A small gripper has four finger shafts round one central motor pinion, and each shaft needs a gear. Heights are from the shoulder on which the gear sits.

- Pinion: 24 teeth, module 0.5, pressure angle 20°, on an axis 15 mm away. Its teeth lie between heights 0.3 and 5.3.
- Finger shaft: 2.96 mm in diameter and 5 mm long above the shoulder.
- Neighbouring finger shafts are 21.2 mm apart.
- 9 mm of height is free.
- The fingers swing 70° and stop against a pin. If one finger jams, the motor puts 10 N on a single tooth.
- All four fingers must close together, so each gear's angle on its shaft has to be adjustable at assembly.
- Little play; no grease near the samples.
- 3,200 a year.

The 15 mm axis distance and the pinion give 2 × 15 / 0.5 − 24 = 36 teeth, a pitch diameter of 18 mm. The tips are at 19 mm, so neighbouring gears clear each other by 2.2 mm.

Free-cutting brass hobs cleanly and runs dry at these slow, short swings. The blank is turned and reamed, and the teeth are hobbed on that bore so that they run true. A moulded gear would need a tool and would flex more.

The face is 5 mm wide, the full length of the shaft's end. Under 10 N on one tooth the root stress over the 4.7 mm that mesh is about 10 / (4.7 × 0.5 × 0.37) = 11.5 MPa, so a jammed finger does no harm. Teeth are thinned by 0.05 mm, enough to run freely with little play.

The bore is a plain 3.0 mm with no key or hub. The 0.02 mm round the shaft is for retaining compound. Each gear can be turned to its angle in a jig and stays there once the compound cures.

The part in CadQuery (millimetres):

```python
"""Finger gear."""

import math
import cadquery as cq


def polar(r, angle):
    return r * math.cos(math.radians(angle)), r * math.sin(math.radians(angle))


MODULE = 0.5
GEAR_TEETH = 36
GEAR_W = 5
BACKLASH = 0.05
GEAR_BORE = 3
teeth = GEAR_TEETH
bore = GEAR_BORE

pitch = MODULE * teeth / 2
base, root, tip = pitch * math.cos(math.radians(20)), pitch - 1.25 * MODULE, pitch + MODULE


def half_angle(r):
    turn = math.acos(min(base / r, 1))
    return math.degrees(
        (math.pi * MODULE / 2 - BACKLASH) / (2 * pitch)
        + math.tan(math.radians(20)) - math.radians(20)
        - math.tan(turn) + turn
    )


flank = (pitch - 0.8 * MODULE, pitch, tip)
foot = half_angle(flank[0]) + math.degrees(0.2 * MODULE / root)

profile = cq.Workplane("XY").moveTo(*polar(root, -foot))
for k in range(teeth):
    at = 360 * k / teeth
    rising = [polar(r, at - half_angle(r)) for r in flank]
    falling = [polar(r, at + half_angle(r)) for r in reversed(flank)]
    profile = (
        profile
        .lineTo(*rising[0])
        .threePointArc(rising[1], rising[2])
        .lineTo(*falling[0])
        .threePointArc(falling[1], falling[2])
        .lineTo(*polar(root, at + foot))
    )
    if k < teeth - 1:
        profile = profile.lineTo(*polar(root, at + 360 / teeth - foot))

gear = profile.close().moveTo(0, 0).circle(bore / 2).extrude(GEAR_W)

result = gear
```
